Lower half of a clip that measures blood oxygen in a fingertip; 300,000 a year. Datum: x forward from the middle of the 58 × 32 mm body, z up from its base.
- Upper half: meets it at z 17.7; turns 25° and lifts 5 mm on Ø3.4 pins at x −8.5, |y| 9.2–15, with Ø12.8 caps from there outward.
- Two AAA cells: y ±5.9, z 6.5, fronts at x 22.8; door below.
- Contact plates, 0.4 mm: two 6.8 wide at x −25, one 18.6 wide at x 24.1.
- Emitter 4.6 × 3.6 × 1.5 at x 4, top z 12.7, leads rearward.
- Finger pad: back at z 13.2; Ø1.6 holes at x −4 and 13, y ±7; tongue 1.2 × 7 at x 25.6.
- Spring feet, Ø0.7: pull up 1.4 N at x 17.5, |y| 9.7–11.7.
- Rear cover, falling 13° from the pins; wire sleeve Ø2.8; 1 mm neck cord.
- 70 N pinch; alcohol wipes.

Cells below and a finger above call for one deck between them. I make it 1.1 mm thick, with its top at z 13.2, in a shell of injection-moulded ABS with walls of 1.4 to 1.7 mm. At this volume a mould with slides pays, and it forms every seat in one piece.

A keel under the deck holds the emitter in the valley between the cells, and a channel takes its leads to the rear.

At each side a 1.2 mm cheek rises above the seam. Its upright slot is 3.7 mm wide, 0.15 mm a side more than the pin, and its upper end stops the lift at 5 mm.

The spring feet pull upward, so each lies in a tunnel 1.1 mm high under a bridge, with a bevelled mouth to lead it in.

Pegs of 2 mm grip the pad's 1.6 mm holes. Ribs form slots for the contacts, and ledges hold the door. The rear is open above the contacts, so that their wires can be soldered before the cover goes on.

The part in CadQuery (millimetres):

```python
"""Lower shell."""

import math

import cadquery as cq

LENGTH, WIDTH, WALL, PLATE = 58, 32, 1.4, 1.1
NOSE_R, NOSE_CORNER, TAIL_R, LOWER_CORNER = 30, 12.5, 50, 9.5
SEAM = 17.7
CROWN = 34.9
TAPER, DRAFT, EDGE_R, INNER_R, HEEL_R = 1, 0.6, 0.4, 0.3, 1
PLAY = 0.1
RUN = 0.2
MOUTH_W, MOUTH_H = 21, 8.6
DOOR_X = -14  # where the heel ends and the battery door begins
SENSOR_X = 4
BED, RIB = 4.5, 1.2  # depth of each pad's bed, thickness of ribs
RIM_WALL = 1.7
DECK = SEAM - BED
BAY_TOP = DECK - PLATE
HINGE_X = -8.5
LOWER_WEDGE = 13
CAP_D = 12.8
CAP_Y = 15
NOTCH_R = CAP_D / 2 + RUN + PLAY
PIN_D = 3.4
SLOT_W = 3.7
LIFT = 5
CHEEK_Y = 12.4
CHEEK_T = 1.2
CHEEK_R = 4.2
BOSS_R = 7.6
SEAT_X, SEAT_L, SEAT_Y, SEAT_H, SEAT_LEAD = 17, 4.2, 9.1, 1.1, 0.5  # the tunnel for each foot, and the lead-in at its mouth
EMITTER_L = 4.6
EMITTER_W = 3.6
EMITTER_H = 1.5
KEEL_ANGLE = 40
SLEEVE_X = -12.8
SLEEVE_Y = 5.5
SLEEVE_HOLE = 2.5
PAD_W = 17.8
PAD_NOSE_X = SEAT_X
STUDS = [(x, y) for x in (-4, 13) for y in (-7, 7)]
STUD_D = 2
STUD_H = 1.8
STUD_LEAD = 0.4
TONGUE_X = 25.6
TONGUE_T = 1.2
TONGUE_W = 7
WINDOW_BOSS_H = 0.5
EMITTER_Z = DECK - WINDOW_BOSS_H - EMITTER_H
CELL_D = 10.3
CELL_Y = 5.9
CELL_FRONT = 22.8
BAY_INSET, DECK_X, SILL, SILL_X, CRADLE_X, CRADLE_Z = 1.7, -16.2, 2.4, -22.5, (-14.4, 15.9), 4.3
KEY_PROUD, SIGN_X, SIGN_L, SIGN_W, SIGN_H = 0.4, (-8, 13), 4.4, 1, 0.2  # shoulders that only a cell's pip passes, and the signs of polarity
STRIP = 0.4
CONTACT_X = -25
CONTACT_W = 7
BRIDGE_Z = 3.1
DIMPLE_H = 1.3
GUIDE_TOP = 8.6
BRIDGE_X, BRIDGE_W = CELL_FRONT + DIMPLE_H, 2 * CELL_Y + CONTACT_W
DOOR_T = 1.2
LEDGE_X = (-18.2, 12.3)
LEDGE_L = 3.4
LEDGE_Y = 13
LATCH_X = -23.7
LATCH_BASE = 3
LID_X = -15
LID_HOOK_X = -22.5
LID_HOOK_Y = 12.2
LID_HOOK_W = 2.2
LUG_X = -20
LUG_Z = 9.2
EYE_W, EYE_Z, EYE_H = 2.2, 9.2, 2  # for the lanyard


def outline(inset, z):
    """The body seen from above, drawn at height z."""
    half, ends = WIDTH / 2 - inset, []
    for side, r, corner in ((1, NOSE_R, NOSE_CORNER), (-1, TAIL_R, LOWER_CORNER)):
        # The corner's centre, and the point where the corner meets the end's arc
        x, y = LENGTH / 2 - r, WIDTH / 2 - corner
        reach = math.sqrt((r - corner) ** 2 - y**2)
        share = (r - inset) / (r - corner)
        ends.append((side * (x + reach), side * (x + reach * share), y * share))
    (nose_x, nose_end, nose_y), (tail_x, tail_end, tail_y) = ends
    return (
        cq.Workplane("XY", origin=(0, 0, z))
        .moveTo(tail_x, -half)
        .lineTo(nose_x, -half)
        .tangentArcPoint((nose_end, -nose_y), relative=False)
        .tangentArcPoint((nose_end, nose_y), relative=False)
        .tangentArcPoint((nose_x, half), relative=False)
        .lineTo(tail_x, half)
        .tangentArcPoint((tail_end, tail_y), relative=False)
        .tangentArcPoint((tail_end, -tail_y), relative=False)
        .tangentArcPoint((tail_x, -half), relative=False)
        .close()
    )


def rib(x0, x1, y0, y1, root, tip, angle=DRAFT):
    """A block drawn up or down from one height to another, narrowing as it goes."""
    return (
        cq.Workplane("XY", origin=((x0 + x1) / 2, (y0 + y1) / 2, root))
        .rect(abs(x1 - x0), abs(y1 - y0))
        .extrude(tip - root, taper=angle)
    )


def both_sides(shape):
    return shape.mirror("XZ", union=True)


def hull(z, inset=0):
    """The body from the seam, where it is widest, down to z."""
    return outline(inset, SEAM).extrude(z - SEAM, taper=TAPER)


def side_plane(y):
    """A workplane about the hinge axis on the near side, facing outward."""
    return cq.Workplane("XZ", origin=(HINGE_X, -y, SEAM))


def gap(x, drop=0):
    """The gap behind the hinge, from x to the rear, with its lower face dropped that far."""
    slope = math.tan(math.radians(LOWER_WEDGE))
    rear, front = [SEAM - drop + (end - HINGE_X) * slope for end in (-2 * LENGTH, 0)]
    above = (
        cq.Workplane("XZ")
        .polyline([(-2 * LENGTH, rear), (0, front), (0, 2 * SEAM), (-2 * LENGTH, 2 * SEAM)])
        .close()
        .extrude(3 * WIDTH, both=True)
    )
    return rib(-LENGTH, x, -2 * WIDTH, 2 * WIDTH, 0, SEAM + 1, 0).intersect(above)


def mouth():
    """The opening for the finger in the front wall."""
    r = (MOUTH_W**2 + MOUTH_H**2) / (4 * MOUTH_H)
    return cq.Workplane("YZ", origin=(PAD_NOSE_X, 0, SEAM + r - MOUTH_H / 2)).circle(r).extrude(LENGTH / 2)


def on_outer_rim(edge):
    """Whether the edge runs along the seam or the mouth on the outside of the jaw."""
    c = edge.Center()
    return c.z > SEAM - MOUTH_H / 2 - PLAY and (abs(c.y) > MOUTH_W / 2 + 1 or abs(c.x) > 24)


def tunnel(x0, x1, y0, y1, height):
    """The way through a bridge on the deck; it is open to the plate's back, from where the mould forms it."""
    back, roof = DECK - PLATE - PLAY, DECK + height
    room = outline(RIM_WALL + 2 * INNER_R, back).extrude(roof - back, taper=DRAFT)
    return rib(x0 - PLAY, x1 + PLAY, y0, y1, back, roof).intersect(room)


def seat_tunnels():
    """The tunnels for the springs' feet; each roof is bevelled at the mouth."""
    low, high = [tunnel(SEAT_X, SEAT_X + SEAT_L, SEAT_Y, WIDTH, height) for height in (SEAT_H, SEAT_H + SEAT_LEAD)]
    bevel = (
        cq.Workplane("XZ")
        .polyline([
            (SEAT_X - 1, DECK),
            (SEAT_X + SEAT_LEAD, DECK),
            (SEAT_X + SEAT_LEAD, DECK + SEAT_H),
            (SEAT_X - 1, DECK + SEAT_H + SEAT_LEAD + 1),
        ])
        .close()
        .extrude(2 * WIDTH, both=True)
    )
    return both_sides(low.union(high.intersect(bevel)))


def lugs():
    """The rear corners of the bay, up to the shelves that the contact cover's hooks catch under."""
    return both_sides(rib(-LENGTH, LUG_X, BRIDGE_W / 2 + RIB, WIDTH, 0, LUG_Z + RIB))


def lug_notches():
    """Room for the hooks, wider toward the deck."""
    grow = (DECK - LUG_Z) * math.tan(math.radians(DRAFT))
    half = LID_HOOK_W / 2 + PLAY + grow
    return both_sides(
        rib(LID_HOOK_X - half, LID_HOOK_X + half, BRIDGE_W / 2 - grow, LID_HOOK_Y + PLAY + grow, DECK, LUG_Z)
    )


def contact_slot(x, way, edges, reach, root, tip):
    """Ribs for a contact whose face lies at x, with the wall on the side of way: one behind it, and at each edge (y, outward) a guide with a lip, whose face at reach stops a cell's can."""
    ribs = rib(x + way * STRIP, way * LENGTH / 2, CELL_Y - RIB / 2, CELL_Y + RIB / 2, root, tip)
    for y, out in edges:
        ribs = ribs.union(rib(reach, way * LENGTH / 2, y, y + out * RIB, root, tip))
        ribs = ribs.union(rib(reach, x - way * PLAY, y - out * RIB, y + out * RIB, root, tip))
    return ribs.intersect(hull(0, WALL / 2))


outer, inner = BRIDGE_W / 2, BRIDGE_W / 2 - CONTACT_W

# The solid jaw, with the mouth cut and the edges along the seam rounded
shell = hull(0).cut(mouth()).edges().filter(on_outer_rim).fillet(EDGE_R)
shell = shell.faces("<Z").edges().fillet(HEEL_R)
shell = shell.cut(rib(DOOR_X, LENGTH, -WIDTH, WIDTH, -1, DOOR_T))

# Finger bed above the deck, cell bay below it, keel for the emitter and a wall between the cells
bay = outline(BAY_INSET, 0).extrude(BAY_TOP, taper=DRAFT).faces(">Z").edges().fillet(INNER_R)
shell = shell.cut(hull(DECK, WALL)).cut(bay)
# The bay is open from above round the rear contacts, and from the door's front ledges in to the pad, as windows for winding the springs
rear_well = rib(-LENGTH, DECK_X, -WIDTH, WIDTH, SEAM, 0).cut(lugs())
front_well = rib(LEDGE_X[1] - LEDGE_L / 2 - RUN, LEDGE_X[1] + LEDGE_L / 2 + RUN, PAD_W / 2, WIDTH, DECK + 1, 0)
shell = shell.cut(hull(SILL, WALL).intersect(rear_well))
shell = shell.cut(both_sides(hull(SILL, WALL).intersect(front_well)))
shell = shell.union(rib(DECK_X, SENSOR_X + EMITTER_L, -EMITTER_W, EMITTER_W, BAY_TOP, EMITTER_Z - 1, KEEL_ANGLE))
shell = shell.union(rib(CRADLE_X[0], CELL_FRONT, -RIB / 2, RIB / 2, BAY_TOP, CRADLE_Z))

# The emitter's seat and the way for its leads, and the slot for the pad's tongue
seat_x, seat_y = EMITTER_L / 2 + PLAY, EMITTER_W / 2 + PLAY
shell = shell.cut(rib(SENSOR_X - seat_x, SENSOR_X + seat_x, -seat_y, seat_y, DECK + 1, EMITTER_Z, 0))
shell = shell.cut(rib(DECK_X - 1, SENSOR_X, -seat_y, seat_y, DECK + 1, DECK - EMITTER_H, 0))
shell = shell.cut(
    rib(TONGUE_X - TONGUE_T / 2, TONGUE_X + TONGUE_T / 2, -TONGUE_W / 2 - PLAY, TONGUE_W / 2 + PLAY, DECK, BAY_TOP, 0)
)
shell = shell.union(rib(SENSOR_X - seat_x - RIB, SENSOR_X - seat_x, -0.8, 0.8, DECK - EMITTER_H, DECK - 0.3))

# Pegs for a pad, each with a lead-in
lean = math.tan(math.radians(DRAFT))
peg = (
    cq.Workplane("XZ", origin=(0, 0, DECK))
    .polyline([
        (0, 0),
        (STUD_D / 2, 0),
        (STUD_D / 2 - (STUD_H - STUD_LEAD) * lean, STUD_H - STUD_LEAD),
        (STUD_D / 2 - STUD_H * lean - STUD_LEAD, STUD_H),
        (0, STUD_H),
    ])
    .close()
    .revolve(360, (0, 0, 0), (0, 1, 0))
)
for x, y in STUDS:
    shell = shell.union(peg.translate((x, y, 0)))

# Hinge: a boss behind each cap, which rises into a slotted cheek
chord_z = BAY_TOP - SEAM
chord = math.sqrt(BOSS_R**2 - chord_z**2)
belly = (
    side_plane(CHEEK_Y)
    .moveTo(-chord, chord_z)
    .threePointArc((0, -BOSS_R), (chord, chord_z))
    .close()
    .extrude(CAP_Y - CHEEK_Y)
)
foot = CHEEK_R + 0.3
neck = foot - LIFT / math.tan(math.radians(86.5))
eye = (
    side_plane(CHEEK_Y)
    .polyline([(-foot, 0), (foot, 0), (neck, LIFT), (-neck, LIFT)])
    .close()
    .extrude(CHEEK_T)
    .union(side_plane(CHEEK_Y).center(0, LIFT).circle(CHEEK_R).extrude(CHEEK_T))
    .union(rib(HINGE_X - BOSS_R, HINGE_X + BOSS_R, -CHEEK_Y, -CAP_Y, DECK, SEAM, 0))
    .intersect(rib(HINGE_X - BOSS_R, HINGE_X + BOSS_R, -CHEEK_Y, -WIDTH, DECK, CROWN))
)
shell = shell.union(both_sides(belly)).union(both_sides(eye))

# The round recess for each cap, with the slot for its pin
rise = LIFT - (SLOT_W - PIN_D) / 2
recess = side_plane(CHEEK_Y + CHEEK_T).circle(NOTCH_R).extrude(WIDTH)
pin_slot = (
    side_plane(CHEEK_Y + CHEEK_T)
    .center(0, rise / 2)
    .slot2D(rise + SLOT_W, SLOT_W, 90)
    .extrude(-CHEEK_T - PLAY)
)
shell = shell.cut(both_sides(recess)).cut(both_sides(pin_slot))

# Cradles for the cells, ledges and sill for the door
for x in CRADLE_X:
    shell = shell.union(
        both_sides(rib(x - RIB / 2, x + RIB / 2, CELL_Y + CELL_D / 2 + 2 * PLAY, CAP_Y, BAY_TOP, CRADLE_Z))
    )
sill = rib(-LENGTH / 2, SILL_X, -outer - RIB, outer + RIB, SILL, DOOR_T + PLAY, 0)
shell = shell.union(sill.intersect(hull(0, WALL / 2)))
shell = shell.cut(rib(LATCH_X - LATCH_BASE, LATCH_X, -EYE_W / 2, EYE_W / 2, 0, SILL, 0))
for x in LEDGE_X:
    shell = shell.union(both_sides(rib(x - LEDGE_L / 2, x + LEDGE_L / 2, LEDGE_Y, CAP_Y, SILL, DOOR_T + PLAY, 0)))

# Slots for the contacts: shoulders guard the bridge's dimple for a plus end, and the one for a minus end stands free
shell = shell.union(both_sides(contact_slot(CONTACT_X, -1, [(inner, -1), (outer, 1)], SILL_X, SILL, GUIDE_TOP)))
shell = shell.union(both_sides(contact_slot(BRIDGE_X, 1, [], BRIDGE_X, BAY_TOP, BRIDGE_Z)))
shell = shell.union(contact_slot(BRIDGE_X, 1, [(outer, 1)], CELL_FRONT - KEY_PROUD, BAY_TOP, BRIDGE_Z))
shell = shell.union(rib(CELL_FRONT - KEY_PROUD, BRIDGE_X - PLAY, -RIB / 2, inner + RIB, BAY_TOP, BRIDGE_Z))
guide = rib(BRIDGE_X - STRIP, LENGTH / 2, -outer - RIB, -outer, BAY_TOP, BRIDGE_Z)
shell = shell.union(guide.intersect(hull(0, WALL / 2)))

# Plus and minus at the ends of each cell's place
ceiling = cq.Workplane("XY", origin=(0, 0, BAY_TOP))
bars = ceiling.pushPoints([(x, y) for x in SIGN_X for y in (-CELL_Y, CELL_Y)]).rect(SIGN_W, SIGN_L).extrude(-SIGN_H)
shell = shell.union(bars)
for x, y in zip(SIGN_X, (-CELL_Y, CELL_Y)):
    shell = shell.union(rib(x - SIGN_L / 2, x + SIGN_L / 2, y - SIGN_W / 2, y + SIGN_W / 2, BAY_TOP, BAY_TOP - SIGN_H, 0))

# Shelves and seat for the contact cover
shell = shell.union(lugs().intersect(hull(LUG_Z, WALL / 2)))
shell = shell.cut(gap(LID_X + 1, PLATE))
shell = shell.cut(rib(-LENGTH, -LENGTH / 2 + 2, -EYE_W / 2, EYE_W / 2, EYE_Z - EYE_H / 2, EYE_Z + EYE_H / 2, 0))
shell = shell.cut(lug_notches())
shell = shell.cut(gap(HINGE_X - CHEEK_R - 0.6))

# Bridges for the springs' feet and the harness
half = SLEEVE_HOLE / 2 + PLATE
seat = rib(SEAT_X, SEAT_X + SEAT_L, SEAT_Y - PLATE, WIDTH, DECK, DECK + SEAT_H + PLATE)
shell = shell.union(both_sides(seat.intersect(hull(0, WALL / 2))))
shell = shell.union(
    rib(SLEEVE_X - 1, SLEEVE_X + 1, -SLEEVE_Y - half, -SLEEVE_Y + half, DECK, DECK + SLEEVE_HOLE + PLATE)
)
shell = shell.cut(seat_tunnels())
shell = shell.cut(
    tunnel(SLEEVE_X - 1, SLEEVE_X + 1, -SLEEVE_Y - SLEEVE_HOLE / 2, -SLEEVE_Y + SLEEVE_HOLE / 2, SLEEVE_HOLE)
)

result = shell
```
